- Bedding between a small fixed side window and the cab wall of an excavator.
- Wall: flat painted steel, 3 mm thick, with an opening of 200 × 360 mm and 70 mm corner radii. The opening's centre is the datum.
- Glass: toughened, flat, 5 mm thick, 222 × 382 mm with 81 mm corners, about 1 kg, set on the outside and centred by eye.
- It is glued to the wall, and the glass is glued to it.
- It must keep out rain and dust, keep glass off steel, and hold the glass through shocks of 5 g, about 50 N.
- Sun, frost and engine vibration.
- 12 a year.

Glass and wall are both flat, so a flat ring does the job, and a moulded profile would need a tool for twelve pieces a year. I laser cut it from 3 mm EPDM sheet, which stands sun, rain and frost.

The outside is 244 × 404, 11 mm beyond the glass all round. A pane set a few millimetres off centre therefore still lies wholly on rubber and never touches the wall. On the steel this gives a glued band 22 mm wide. The inside is 192 × 352, so the ring stands 4 mm into the opening and the glass rests on a band of 15 mm.

That band has about 15,000 mm² of glue. The 50 N shock gives 0.003 MPa, so sealing and not strength sets the width. The corners follow the same centres as the opening's, with radii of 92 outside and 66 inside, which keeps the band even all the way round.

The model, in CadQuery:

```python
"""Quarter seal."""

import cadquery as cq

SHEET = 3
QUARTER_PANE = (200, 360)
PANE_CORNER = 70
SEAL_RIM = 22


def panel(wide, high, r):
    return cq.Sketch().rect(wide, high).vertices().fillet(r)


pane = QUARTER_PANE

opening = (
    cq.Workplane("XY")
    .placeSketch(panel(pane[0] - 8, pane[1] - 8, PANE_CORNER - 4))
    .extrude(SHEET)
)

result = (
    cq.Workplane("XY")
    .placeSketch(panel(pane[0] + 2 * SEAL_RIM, pane[1] + 2 * SEAL_RIM, PANE_CORNER + SEAL_RIM))
    .extrude(SHEET)
    .cut(opening)
)
```
